A robot's upper arm is two servos, tail to tail, and this part joins them. Take the shoulder servo's tail face as z = 0, with z running down the arm; mm.

- Shoulder servo's tail: M2.5 threads at x = ±8, y = ±6.
- Elbow servo: its tail face lies at z = 4. Its case fills x = ±17 and y = ±14, and has M2.5 threads in both x faces at y = ±10.5, z = 8.
- A plug enters one of those x faces from z = 14 on.
- Button heads of M2.5 screws are 1.4 high.
- Worst load: 10 N sideways (along x) at the arm's tip, z = 181.
- Indoor play, with falls. Ten a year, for left and right alike.

With only 4 mm between the two tails, the joint has to be thin: a channel of 1.5 mm 5052-H32, cut by laser and folded twice. Its web screws to the shoulder servo, and its cheeks hold the elbow servo by both faces. The web leaves 2.5 mm to the elbow servo, enough for the 1.4 mm screw heads.

The knock makes 10 × 173 = 1,730 N mm at the cheeks' screws, or 51 N in each cheek, 34 mm apart. That bends the web along its screw holes, where 23.6 mm of sheet remains: 51 × 9.75 / (23.6 × 1.5² / 6) = 56 MPa, well below yield.

The cheeks end at 12.5 mm, 1.5 mm short of the plug. Their holes are 2.9 mm, against 2.7 mm in the web, because they lie beyond a bend.

The channel is symmetrical, so one part fits both arms.

CAD program (OpenSCAD, mm):

```openscad
// Upper arm link.

$fn = 96;
eps = 0.01;

THIN = 1.5;
M25_CLEAR = 2.7;
M25_WIDE = 2.9;
FACE = 17;  // half the case's thickness
PAIR = 6;  // side, nose and tail holes lie this far from the middle
TAIL_HOLE_X = 8;
FACE_HOLE_X = 10.5;
FAR_ROW = -31;
SERVO_TAIL = 35;
CRADLE_GAP = 4;
CRADLE_W = 29;
CRADLE_END = 4.5;

CRADLE_HOLE_Z = CRADLE_GAP + SERVO_TAIL + FAR_ROW;
CRADLE_TOP = CRADLE_HOLE_Z + CRADLE_END;
BEND_X = FACE - THIN;  // the bends' axes
BEND_Z = 2 * THIN;

// A flange from root to tip, with round corners at its tip.
module tab(x0, x1, root, tip, radius = 2) {
    hull() {
        translate([x0, root]) square([x1 - x0, tip - radius - root]);
        for (x = [x0 + radius, x1 - radius])
            translate([x, tip - radius]) circle(radius);
    }
}

module discs(points, d) {
    for (p = points) translate(p) circle(d = d);
}

// A trough's cross-section, with its lower corners round about the bends' axes.
module trough(radius, top) {
    hull() {
        for (s = [-1, 1])
            translate([s * BEND_X, BEND_Z]) circle(radius);
        translate([-BEND_X - radius, BEND_Z])
            square([2 * (BEND_X + radius), top - BEND_Z]);
    }
}

// The bent sheet: web, square bends and flanges.
module sheet() {
    rotate([90, 0, 0])
        linear_extrude(CRADLE_W + 2 * eps, center = true)
            difference() {
                trough(2 * THIN, CRADLE_TOP + eps);
                trough(THIN, CRADLE_TOP + 2 * eps);
            }
}

// The channel's side view, with the holes for the servo's faces.
module side() {
    rotate([90, 0, 90])
        linear_extrude(2 * (FACE + THIN + eps), center = true)
            difference() {
                tab(-CRADLE_W / 2, CRADLE_W / 2, -eps, CRADLE_TOP, 3);
                discs([for (y = [-FACE_HOLE_X, FACE_HOLE_X]) [y, CRADLE_HOLE_Z]], M25_WIDE);
            }
}

// A servo's tail holes: across its width, then along its axis.
tail_points = [for (x = [-TAIL_HOLE_X, TAIL_HOLE_X], y = [-PAIR, PAIR]) [x, y]];

module channel() {
    difference() {
        intersection() {
            sheet();
            side();
        }
        translate([0, 0, -eps])
            linear_extrude(THIN + 2 * eps)
                discs(tail_points, M25_CLEAR);
    }
}

channel();
```
